Lift propeller for a toy quadcopter, for the rotors that turn anticlockwise seen from above.

- Lift: about 20 g at 36,000 rpm, for no more than about 0.8 mN m.
- Shaft: plain steel, 1 mm in diameter, standing 5 mm above the motor's face.
- The motor's pod ends 1 mm above that face and has a 4.4 mm hole round the shaft.
- It turns in a round opening of 45 mm, which it must never touch.
- The owner pulls it off and presses on a new one by hand, without tools or glue.
- It strikes walls and furniture, and should bend before it breaks.
- 600,000 a year, spares included.

Blades that strike furniture should give way, so I mould the propeller in polypropylene. It also stretches safely over the shaft: a 0.97 mm bore on 1 mm is 3% of strain, and that press is the only fastening. The bore is 3.6 mm deep with a chamfered mouth. With the shaft bottomed, the hub's foot stands 1.4 mm above the motor's face, so 0.4 mm above the pod.

Two blades reach 41 mm across and leave 2 mm to the opening. The pitch is 22 mm, with the root held to 30°. The blade is widest, 7 mm, at 12 mm radius and narrows to 1.4 mm at the tip. Sections are cambered aerofoils, about 0.85 mm thick over most of the span, with 0.3 mm edges. The hub widens from 4 mm at its foot to 6 mm where the blades join. Lift and torque are estimates until a propeller runs on a balance.

The part in CadQuery (millimetres):

```python
"""Propeller B. The origin is the middle of the hub's foot, 1.4 mm above the motor's face; z points up, away from the motor."""

import math
import cadquery as cq

PROP_PITCH = 22
HUB_D, HUB_STEM_D, HUB_H, BLADE_Z = 6, 4, 7.4, 3.4
BLADE = [(2, 2.6, 1.2), (4.5, 3.2, 1.1), (8, 5.4, 0.9), (12, 7, 0.85), (15.5, 6.8, 0.85), (18.5, 5.4, 0.85), (19.9, 3.4, 0.8), (20.5, 1.4, 0.75)]  # radius, width in plan, thickness
BLADE_STEEPEST, BLADE_CAMBER, BLADE_LAND, BLADE_SECTIONS = 30, 0.05, 0.3, 16  # the land is what is left of both edges
AEROFOIL = [(-1, 0), (-0.6, 0.8), (-0.2, 1), (0.3, 1), (0.75, 0.8), (1, 0)]  # from trailing to leading edge: share of the thickness above the land
HUB_BORE, HUB_BORE_DEPTH = 0.97, 3.6  # pressed on the 1 mm shaft
LEAD_IN = 0.3


def evenly(rows, count):
    """Rows at even steps on smooth curves through the given ones, since a loft through uneven sections bulges."""
    steps = [math.dist(a, b) for a, b in zip(rows, rows[1:])]
    rates = [[(v - u) / step for u, v in zip(a, b)] for a, b, step in zip(rows, rows[1:], steps)]
    slopes = [rates[0], *([2 * p * q / (p + q) if p * q > 0 else 0 for p, q in zip(a, b)] for a, b in zip(rates, rates[1:])), rates[-1]]
    out = []
    for i in range(count):
        run, k = i * sum(steps) / (count - 1), 0
        while k < len(steps) - 1 and run > steps[k]:
            run, k = run - steps[k], k + 1
        t, step = run / steps[k], steps[k]
        out.append([(1 - t) ** 2 * ((1 + 2 * t) * a + t * step * p) + t * t * ((3 - 2 * t) * b + (t - 1) * step * q) for a, b, p, q in zip(rows[k], rows[k + 1], slopes[k], slopes[k + 1])])
    return out


def blade_line(radius, width, hand, places=(-1, 0, 1)):
    """Points on the camber line of a blade section, as (y, z), from trailing (-1) to leading edge (1); hand is 1 for anticlockwise."""
    slope = min(PROP_PITCH / (2 * math.pi * radius), math.tan(math.radians(BLADE_STEEPEST)))
    return [(hand * k * width / 2, BLADE_Z + k * slope * width / 2 + (1 - k * k) * BLADE_CAMBER * width) for k in places]


hand = 1

places, shares = zip(*AEROFOIL)
sections = []
for radius, width, thick in evenly(BLADE, BLADE_SECTIONS):
    line, depths = blade_line(radius, width, hand, places), [BLADE_LAND + share * (thick - BLADE_LAND) for share in shares]
    upper, lower = ([(y, z + way * t / 2) for (y, z), t in zip(line, depths)] for way in (1, -1))
    section = (
        cq.Workplane("YZ")
        .workplane(offset=radius)
        .spline(upper, parameters=places)
        .lineTo(*lower[-1])
        .spline(lower[::-1], parameters=[-k for k in reversed(places)])
        .close()
    )
    sections.append(section.val())
blade = cq.Workplane(obj=cq.Solid.makeLoft(sections))

hub = (
    cq.Workplane("XZ")
    .moveTo(0, HUB_BORE_DEPTH)
    .lineTo(HUB_BORE / 2, HUB_BORE_DEPTH)
    .lineTo(HUB_BORE / 2, LEAD_IN)
    .lineTo(HUB_BORE / 2 + LEAD_IN, 0)
    .lineTo(HUB_STEM_D / 2, 0)
    .lineTo(HUB_D / 2, BLADE_Z - 1.4)
    .lineTo(HUB_D / 2, HUB_H - 2.4)
    .tangentArcPoint((HUB_D / 2 - 2.4, HUB_H), relative=False)
    .lineTo(0, HUB_H)
    .close()
    .revolve(360, (0, 0, 0), (0, 1, 0))
)
prop = hub.union(blade).union(blade.rotate((0, 0, 0), (0, 0, 1), 180))

result = prop
```
